Three of these close on a drill shank of 2 to 13 mm in a hand-tightened chuck, so 300,000 are needed a year, a third of them for each place. Each slides in a 7 mm reamed bore at 15° to the chuck's axis; the bores are 120° apart and their axes meet 11 mm in front of the nose face. A nut with a conical right-hand thread of 1.5 mm pitch along the axis, 60° included, drives them from outside: its crests lie on a cone 26.3 mm across at 30 mm behind the nose face and 23.9 mm at 25.5 mm, where its flat front face must also stop the opening. Each jaw takes 1.3 kN along the axis and presses on the shank with 3.3 kN, the tips must stay level, and a fixed ring of 30.4 mm bore surrounds the jaws 32 to 34 mm behind the nose face. Wide open, their rear ends must clear the rear sleeve, whose bore is 39 mm at 50 mm behind the nose face.

The shank must not wear the jaw and the tooth roots must stay tough, so I use 16MnCr5, cut from rod, milled, case hardened and ground. The round is 6.95 mm, for 0.05 mm of play in the bore, and the jaw is 42.3 mm long, which leaves 0.35 mm to the rear sleeve when wide open.

The gripping face is cut parallel to the chuck's axis, 17 mm long, between two bevels. The bevels of the three jaws meet when 1.5 mm is left between the faces, which ends the closing.

The teeth are cut into a flat 0.82 mm under the plain back. So the jaw passes its bore and the fixed ring, and only the ground back bears in the nose. A square shoulder in front of the teeth lands on the nut's face at 13.4 mm open.

One thread drives all three, so each jaw's teeth start a third of a pitch from the last. The relief behind the shoulder is 1, 2 or 1.5 mm wide to suit, which keeps every front tooth whole.

CAD program (OpenSCAD, mm):

```openscad
/*
Jaw A. Lies along z, tip up, with the apex, where the bores' axes meet, at the origin; its teeth face +x.

A name that ends in _Z is a place along the chuck's axis, from the body's tail face, 60 mm behind the nose face, toward the nose.
*/

$fn = 96;

JAWS = 3;
JAW_ANGLE = 15;
APEX_Z = 71;
TIP_Z = 72;
JAW_BORE = 7;
JAW_PLAY = 0.05;
JAW_L = 41.5;  // length from the apex
JAW_CHAMFER = 1.2;
CLOSED_D = 1.5;  // between the gripping faces
OPEN_D = 13.4;
BEVEL_GAP = 0.01;
JAW_D = JAW_BORE - JAW_PLAY;
SLOPE = tan(JAW_ANGLE);
COS = cos(JAW_ANGLE);
LIFT = (OPEN_D - CLOSED_D) / 2 / SLOPE;  // travel along the chuck's axis
PITCH = 1.5;
FLANK = 30;
TOOTH_DEPTH = 0.95;
THREAD_HOLD = 0.6;
SUNK = 0.85;  // square to the chuck's axis, the crests lie so far under the jaw's plain back, which alone bears in the body
RELIEF_W = 1;  // behind jaw A's stop shoulder; the relief takes in the first root
RELIEF_DEPTH = 2;
FIRST_ROOT = 0.9;
SPREAD = tan(FLANK);
NUT_Z = 30;
THREAD_L = 4.5;
NUT_FACE_Z = NUT_Z + THREAD_L;
STOP_Z = NUT_FACE_Z + LIFT;  // the opening ends when the jaws' square shoulders land on the nut's face
SLEEVE_D = 43.5;

// Radius of the cone that the jaws' plain backs lie on.
function jaw_back(z) = (APEX_Z - z) * SLOPE + JAW_D / 2 / COS;

// Radius of the cone that the roots of the jaws' teeth lie on.
function jaw_root(z) = jaw_back(z) - SUNK - TOOTH_DEPTH;

// Radius of the nut's conical bore.
function nut_crest(z) = jaw_back(z) - SUNK - THREAD_HOLD;

TOOTH_ARC_R = jaw_root(NUT_FACE_Z);  // the teeth curve like the nut's smallest turn
LEAD_ANGLE = atan(PITCH / (2 * PI * nut_crest(NUT_Z)));

// How far the teeth of jaw k lie behind those of jaw A. Its relief is so much wider, so that its front tooth is whole.
function stagger(k) = PITCH * ((JAWS - k) % JAWS) / JAWS;

// Roots [r, z] of the grooves of jaw k, from the front. Each jaw's lie a third of a pitch further on.
function tooth_roots(k) =
    let (front = STOP_Z - FIRST_ROOT - stagger(k))
    [for (n = [0 : floor((front - APEX_Z + JAW_L) / PITCH) - 1])
        let (z = front - PITCH * n) [jaw_root(z), z]];

// Place in the jaw's frame of the point at radius r and height z in the chuck.
function in_jaw(r, z) = [
    r * COS + (z - APEX_Z) * sin(JAW_ANGLE),
    0,
    (z - APEX_Z) * COS - r * sin(JAW_ANGLE)
];

k = 0;

high = 1.5 * TOOTH_DEPTH;
arc = 40;
middle = STOP_Z - RELIEF_W / 2;

// Moves children from the chuck's frame to the jaw's.
module chuck() {
    rotate([0, JAW_ANGLE, 0])
        translate([0, 0, -APEX_Z])
            children();
}

module groove() {
    rotate([0, 0, -arc / 2])
        rotate_extrude(angle = arc, $fn = 192)
            polygon([
                [TOOTH_ARC_R, 0],
                [TOOTH_ARC_R + high, -high * SPREAD],
                [TOOTH_ARC_R + high, high * SPREAD]
            ]);
}

module blank() {
    rotate_extrude()
        polygon([
            [0, -JAW_L],
            [JAW_D / 2 - JAW_CHAMFER, -JAW_L],
            [JAW_D / 2, -JAW_L + JAW_CHAMFER],
            [JAW_D / 2, TIP_Z - APEX_Z],
            [0, TIP_Z - APEX_Z]
        ]);
}

// the gripping face between two bevels
module wedge() {
    half = [for (r = [CLOSED_D / 2, SLEEVE_D / 2]) [r, (r - BEVEL_GAP) * tan(180 / JAWS)]];
    linear_extrude(height = TIP_Z)
        polygon([
            half[0],
            half[1],
            [half[1][0], -half[1][1]],
            [half[0][0], -half[0][1]]
        ]);
}

module block(length) {
    translate([0, -JAW_BORE / 2, -length])
        cube([JAW_BORE, JAW_BORE, length]);
}

module jaw() {
    difference() {
        intersection() {
            blank();
            chuck() wedge();
        }

        // relief behind the stop shoulder
        chuck()
            translate([jaw_back(STOP_Z) - RELIEF_DEPTH, 0, STOP_Z])
                block(RELIEF_W + stagger(k));

        // flat for the teeth
        translate(in_jaw(jaw_back(middle) - SUNK, middle))
            block(JAW_L);

        for (root = tooth_roots(k))
            chuck()
                translate([root[0] - TOOTH_ARC_R, 0, root[1]])
                    rotate([LEAD_ANGLE, 0, 0])
                        groove();
    }
}

jaw();
```
